- 3,000 a year, for a small air gripper; each piston turns one jaw.
- Datum: the end wall of its cylinder, distances outward along the bore.
- Bore: 20 mm, anodised aluminium. Air enters beside the end wall through a hole that reaches 0.45 mm outward.
- Seal: nitrile cup seal 20 x 14 x 2.55, lips toward the end wall. It must stay between 0.45 and 9.55 mm throughout the stroke.
- Jaw: a 12 mm wide aluminium round of 4.5 mm radius touches the piston at 9.7 mm when it is home. Contact moves from 2.8 to 0.3 mm below the bore's axis.
- Stroke: 5.3 mm out under air, back under the jaw's push of 16 to 32 N.
- Load: 251 N at 8 bar.
- Greased once, up to 60 °C, with some plastic dust.

A metal piston could score the anodised bore, so this one is acetal, turned from rod. At 19.85 mm it has 0.15 mm of clearance, and about half of that is left at 60 °C.

The seal's groove lies from 1.4 to 4.2 mm. After the 5.3 mm stroke its outer edge is at 9.5 mm, just inside the limit. The 4.1 mm land beyond it guides the piston.

An 8 mm boss, 0.4 mm high, touches the end wall and keeps a gap round it, so air reaches the piston's back at once.

The flat nose is 12 mm across and ends at 9.7 mm. Even 2.8 mm off centre it gives the jaw a 9.9 mm contact line. Peak pressure there is √(251 × 3050 / (π × 9.9 × 4.5)), about 75 MPa at 8 bar. That is high for acetal, so wear of the nose has to be tested.

The model, in build123d:

```python
"""Piston."""

from build123d import *

EDGE_BREAK = 0.3
BORE_D = 20
WEB = 1.6  # wall between the two cylinders and the pistons' open stop
PIVOT_X = 9
CAM_X = 1.5
PISTON_D = BORE_D - 0.15  # leaves 0.07 of play at 60 C
BOSS_D, BOSS_H = 8, 0.4  # keeps an air gap behind the piston
GROOVE_D, GROOVE_FROM, GROOVE_W = 14, 1.4, 2.8  # for a 20 x 14 pneumatic piston cup seal
SKIRT_END, NOSE_D = 8.3, 12
PISTON_L = PIVOT_X + CAM_X - WEB / 2

r, c, groove_to = PISTON_D / 2, EDGE_BREAK, GROOVE_FROM + GROOVE_W
with BuildPart() as piston:
    with BuildSketch(Plane.XZ):
        Polygon(
            (0, PISTON_L), (0, 0), (BOSS_D / 2, 0), (BOSS_D / 2 + BOSS_H, BOSS_H), (r - c, BOSS_H), (r, BOSS_H + c),
            (r, GROOVE_FROM), (GROOVE_D / 2, GROOVE_FROM), (GROOVE_D / 2, groove_to), (r, groove_to),
            (r, SKIRT_END - c), (r - c, SKIRT_END), (NOSE_D / 2, SKIRT_END), (NOSE_D / 2, PISTON_L - c), (NOSE_D / 2 - c, PISTON_L), align=None)
    revolve(axis=Axis.Z)

result = piston.part
```
